This hollow neck carries the gripper of a soft arm and feeds air to the forearm behind it. Its datum is the middle of the wrist face, a pair of cloth tabs 1.6 mm thick and 56 by 48 mm, with an 8 mm hole in the centre. At the other end is the gripper's collar, an oval tube 50 by 46 mm. The collar's end lies 32 mm on and 2 mm down; it is tipped up 9°, turned 8° outward and rolled 5°. The gripper's middle is 73 mm beyond that, with 1.6 kg in it. The neck is filled once before use, to 50 kPa, through a valve with a 4 mm stem, and must share that air with both neighbours. One per arm, 20 a year.

Air pressure is the neck's only stiffness, so it should be as wide as its neighbours allow. It starts at 62 by 52 mm on the wrist and swells to about 72 by 62. It then comes down to the collar, over which it laps 3 mm for the weld.

The collar is the weak place. The load bends it with 15.7 N × 73 mm = 1.15 N m, and a tube of 24 mm mean radius at 50 kPa begins to wrinkle at about 1.1. It should fold only at about twice that, so I accept some sag at full load.

A tube sealed flat comes out straight. To tip and turn the gripper I fold it twice on the slant, and the spare cloth stands out as pointed corners.

It is one sheet of 0.3 mm TPU-coated nylon. A spout in the end seam stands 8 mm free, to pass the tabs and feed the forearm. A second neck, on the inner side, takes the valve. It stands about 6 mm free, which is the length of the glued joint.

CAD program (CadQuery, mm):

```python
"""Wrist neck. The origin is the middle of the collar's end, not of the wrist face. The axes are tipped, turned and rolled
with the gripper: x runs on into it, y outward and z up. NECK_END is the collar's place as seen from the wrist face."""

import math
import cadquery as cq

CLOTH = 0.3
SPOUT, GLUE = 6, 0.05  # a port is glued into a pouch's filling neck over this length, with this play
BEAM_SPOUT = 8
NECK_DROP = 2
NECK, NECK_LIFT, NECK_TURN, NECK_ROLL = 32, 9, 8, 5  # its length, and the angles by which the gripper tips up, turns out and leans back
NECK_FOLDS = (  # along the arm, lean, half width, half height, and how far its upper corner and its outer corner stand out
    (0, 0, 31, 26, 0, 0), (3, 3, 34, 29, 0, 0), (8, 8, 36, 31, 2, 0), (13, 12, 34, 30, 0, 0), (17, 14, 30, 27, 0, 0),
    (21, 14, 30, 27, 5, 3), (25, 13, 29, 26, 13, 9), (29, 10, 25, 23, 6, 4))
NECK_CREASES = (2, 4, 6)
COLLAR = (25, 23)
COLLAR_LAP = 3
NECK_SPOUT_LENGTH, NECK_SPOUT_AT = 16, (12, -41, -8)  # the valve's neck: its length, with some 10 mm inside the pouch, and its mouth as seen from the wrist face
TUBE = 4


def eased(table, steps=2):
    """So many rows for each step of a table, on curves that pass through its numbers and never overshoot them."""
    rates = [[b - a for a, b in zip(*pair)] for pair in zip(table, table[1:])]
    slopes = [rates[0], *([2 * p * q / (p + q) if p * q > 0 else 0 for p, q in zip(*pair)] for pair in zip(rates, rates[1:])), rates[-1]]
    return [*([a + t * t * (3 - 2 * t) * rate + t * (1 - t) * ((1 - t) * p - t * q) for a, rate, p, q in zip(*step)]
              for step in zip(table, rates, slopes, slopes[1:]) for t in (k / steps for k in range(steps))), table[-1]]


def oval(wide, high, full=2, count=16):
    """Points round an oval of these half sizes: full is 2 for an ellipse, and more for a squarer one."""
    turns = [k * math.tau / count for k in range(count)]
    reach = [(abs(math.cos(t)) ** full + abs(math.sin(t)) ** full) ** (-1 / full) for t in turns]
    return [(wide * r * math.cos(t), high * r * math.sin(t)) for t, r in zip(turns, reach)]


def inward(points):
    """At each point of a closed outline, the way into it."""
    ring = [cq.Vector(*p) for p in points]
    hand = math.copysign(1, sum(a.cross(b).z for a, b in zip(ring, ring[1:] + ring[:1])))
    return [cq.Vector(0, 0, hand).cross(after - before).normalized() for before, after in zip(ring[-1:] + ring, ring[1:] + ring[:1])]


def shrunk(points, inset):
    return [(cq.Vector(*p) + way * inset).toTuple()[:2] for p, way in zip(points, inward(points))]


def section(place, points):
    """A smooth outline through points."""
    ring = cq.Edge.makeSpline(points, periodic=True, parameters=list(range(len(points) + 1)))
    return cq.Wire.assembleEdges([ring]).moved(place)


def closer(rows):
    """Rows (plane, outline) with one more between each two: a loft through few and uneven sections bulges."""
    table = [[*plane.origin.toTuple(), *plane.xDir.toTuple(), *plane.yDir.toTuple(), *(n for p in points for n in p)]
             for plane, points in ((cq.Plane(place), points) for place, points in rows)]
    closed = []
    for row in eased(table, min(len(rows) - 1, 2)):
        origin, x_dir, y_dir = cq.Vector(*row[:3]), cq.Vector(*row[3:6]), cq.Vector(*row[6:9])
        closed.append((cq.Plane(origin, x_dir, x_dir.cross(y_dir)), list(zip(row[9::2], row[10::2]))))
    return closed


def puffed(rows, inset, creases=(), laps=()):
    """A pouch's body through rows (place, outline), less inset all round. It kinks at the rows numbered in creases.
    At those in laps it fits another pouch; an end that is not among them is shut."""
    breaks = [0, *creases, len(rows) - 1]
    runs = [closer(rows[first:last + 1]) for first, last in zip(breaks, breaks[1:])]
    rows, starts = [runs[0][0], *(row for run in runs for row in run[1:])], [0]
    for run in runs:
        starts.append(starts[-1] + len(run) - 1)
    fitted, wires = [start for start, k in zip(starts, breaks) if k in laps or k - breaks[-1] - 1 in laps], []
    for k, (plane, points) in enumerate(rows):
        near, outline = [rows[n] for n in (k - 1, k + 1) if 0 <= n < len(rows)], []
        for j, (p, way) in enumerate(zip(points, inward(points))):
            steps = [plane.toLocalCoords(other.toWorldCoords(ring[j])) - cq.Vector(*p) for other, ring in near]
            slant = sum(min(math.hypot(1, step.dot(way) / step.z), 2.5) for step in steps) / len(steps)
            outline.append(cq.Vector(*p) + way * (inset * (1 if k in fitted else slant)))
        shift = 0 if k in fitted or len(near) == 2 else math.copysign(inset, steps[0].z)
        wires.append(section(cq.Location(plane) * cq.Location((0, 0, shift)), outline))
    lofts = [cq.Solid.makeLoft(wires[first:last + 1]) for first, last in zip(starts, starts[1:])]
    sides = [face for loft in lofts for face in loft.Faces() if face.geomType() != "PLANE"]
    ends = [cq.Face.makeFromWires(wire) for wire in (wires[0], wires[-1])]
    return cq.Workplane(obj=cq.Solid.makeSolid(cq.Shell.makeShell([ends[0], *sides, ends[1]])))


def spout(mouth, length, inset):
    """A filling neck that opens at mouth, toward its z."""
    return cq.Workplane(cq.Plane(mouth)).circle((TUBE + GLUE) / 2 + CLOTH - inset).extrude(-length)


def turn(x=0, y=0, z=0):
    """A turn about one of the axes."""
    return cq.Location((0, 0, 0), (x, y, z))


ALONG = turn(y=90) * turn(z=90)  # turns a section's z along x, and its y up along z
NECK_END = cq.Location((NECK, 0, -NECK_DROP)) * turn(z=NECK_TURN) * turn(y=-NECK_LIFT) * turn(x=NECK_ROLL)
BEAM_MOUTH = cq.Location(NECK_END.inverse.toTuple()[0]) * cq.Location((-BEAM_SPOUT, 0, 0)) * turn(y=-90)
NECK_SPOUT = cq.Location((NECK_END.inverse * cq.Location(NECK_SPOUT_AT)).toTuple()[0]) * turn(x=90)


def neck_rows():
    rows = []
    for x, lean, wide, high, upper, outer in NECK_FOLDS:
        corners = {0: outer / 4, 1: outer, 2: outer / 3, 3: upper / 3, 4: upper, 5: upper / 3}
        points = [(cq.Vector(*p) + cq.Vector(*p).normalized() * corners.get(k, 0)).toTuple()[:2] for k, p in enumerate(oval(wide, high, 2.3))]
        place = cq.Location((x, 0, -NECK_DROP * x / NECK)) * turn(z=NECK_TURN * x / NECK) * turn(y=-lean)
        rows.append((NECK_END.inverse * place * ALONG, points))
    return [*rows, *((cq.Location((x, 0, 0)) * ALONG, shrunk(oval(*COLLAR), -CLOTH)) for x in (0, COLLAR_LAP))]


NECK_ROWS = neck_rows()


def wrist_neck(inset):
    """A tube from the wrist to the gripper's collar, folded twice on the slant, with pointed corners at the folds."""
    return (
        puffed(NECK_ROWS, inset, creases=(*NECK_CREASES, len(NECK_FOLDS)), laps=(-2, -1))
        .union(spout(NECK_SPOUT, NECK_SPOUT_LENGTH, inset), clean=False)
        .union(spout(BEAM_MOUTH, BEAM_SPOUT + SPOUT, inset), clean=False)
    )


result = wrist_neck(0).cut(wrist_neck(CLOTH), clean=False)
```
